A hand truck's handle has two round legs, 31.75 mm across, joined near their feet by a 12.7 mm tie rod. We need the piece that carries the rod on each leg.

Take the leg's axis, at the height of an M8 stud that passes through the leg from side to side, as datum. The rod runs parallel to the stud, 24 mm behind it, and must keep that place: the piece may not tilt about the stud. A nut on the outer side and a threaded spool on the inner side draw up on the stud. The leg's end is free until a castor is fitted.

When the handle is stowed for cart use, a sleeve on the leg comes within 29 mm of the stud's axis. The rod can then see 2.3 kN across the leg and 0.8 kN along it. Rain and road dirt. 40,000 a year.

A single stud would let a flat-sided clip tilt, so the shape itself has to grip the leg. Each cheek has a flat beside the leg and a 45° flank before and behind it, all touching the tube. Over a height of 40 mm these flanks hold the clamp parallel to the leg. Half that height, 20 mm, leaves 9 mm to the sleeve.

The flanks wrap round the front, so the clamp can't be pushed on from the side; it slides on over the leg's free end. Drawing up the stud presses the cheeks onto the tube.

Behind the leg the cheeks close in to 24 mm overall and join in a back, so the rod is held at two places. Its hole has 0.3 mm of play.

The clamp is 2.66 mm mild steel, from a progressive die at this volume, with bend radii of one thickness. The cross holes are drilled in line after forming, so that both cheeks agree. Zinc plating follows.

CAD program (CadQuery, mm):

```python
"""Leg clamp."""

from math import cos, radians, sin, tan
import cadquery as cq

LEG_D = 31.75
TIE_OFFSET = 24
TIE_D = 12.7
SHEET = 2.66
CHEEK = LEG_D / 2 + SHEET  # outer faces of the clamp, from the leg's axis
CLAMP_H, CLAMP_BACK, CLAMP_FLANK, CLAMP_LIP = 40, 42, 45, 4  # two flanks on each cheek seat on the leg, so that the clamp can't turn on its stud
CLAMP_SEAT = CHEEK - SHEET / 2  # middle of the sheet, from the leg's axis
CLAMP_WAIST = CLAMP_SEAT * cos(radians(CLAMP_FLANK)) - 1.5
CROSS_HOLE = 8.4


def polar(r, angle):
    return r * cos(radians(angle)), r * sin(radians(angle))


def drill(plane, place, d):
    """A cutter for a hole right through the piece."""
    return cq.Workplane(plane).center(*place).circle(d / 2).extrude(100, both=True)


corner, back = CLAMP_SEAT * tan(radians(CLAMP_FLANK / 2)), CLAMP_BACK - SHEET / 2
lip = cq.Vector(CLAMP_SEAT, -corner) + cq.Vector(*polar(corner + CLAMP_LIP, -90 - CLAMP_FLANK))
waist = corner + (CLAMP_SEAT - CLAMP_WAIST) / tan(radians(CLAMP_FLANK))
half = [(CLAMP_SEAT, -corner), (CLAMP_SEAT, corner), (CLAMP_WAIST, waist), (CLAMP_WAIST, back)]

# middle line of the sheet, with the lips carried on until they meet
tip = (0, -corner - CLAMP_SEAT / tan(radians(CLAMP_FLANK)))
points = [tip] + half + [(-x, y) for x, y in reversed(half)]
middle = cq.Wire.makePolygon([cq.Vector(*p) for p in points], close=True).fillet(1.5 * SHEET)


def loop(offset):
    """The block inside the middle line, grown by an offset."""
    return (
        cq.Workplane("XY")
        .newObject([middle])
        .toPending()
        .offset2D(offset)
        .extrude(CLAMP_H / 2, both=True)
    )


# the lips end square to the sheet
slope = tan(radians(CLAMP_FLANK))
top = lip.y + lip.x * slope
gap = (
    cq.Workplane("XY")
    .polyline([(0, top), (-50, top - 50 * slope), (50, top - 50 * slope)])
    .close()
    .extrude(CLAMP_H, both=True)
)

clamp = loop(SHEET / 2).cut(loop(-SHEET / 2)).cut(gap)
clamp = clamp.edges("not |Z").edges("<Y").fillet(8)

result = (
    clamp
    .cut(drill("XZ", (0, 0), 5))  # pilot hole
    .cut(drill("YZ", (0, 0), CROSS_HOLE))
    .cut(drill("YZ", (TIE_OFFSET, 0), TIE_D + 0.3))
)
```
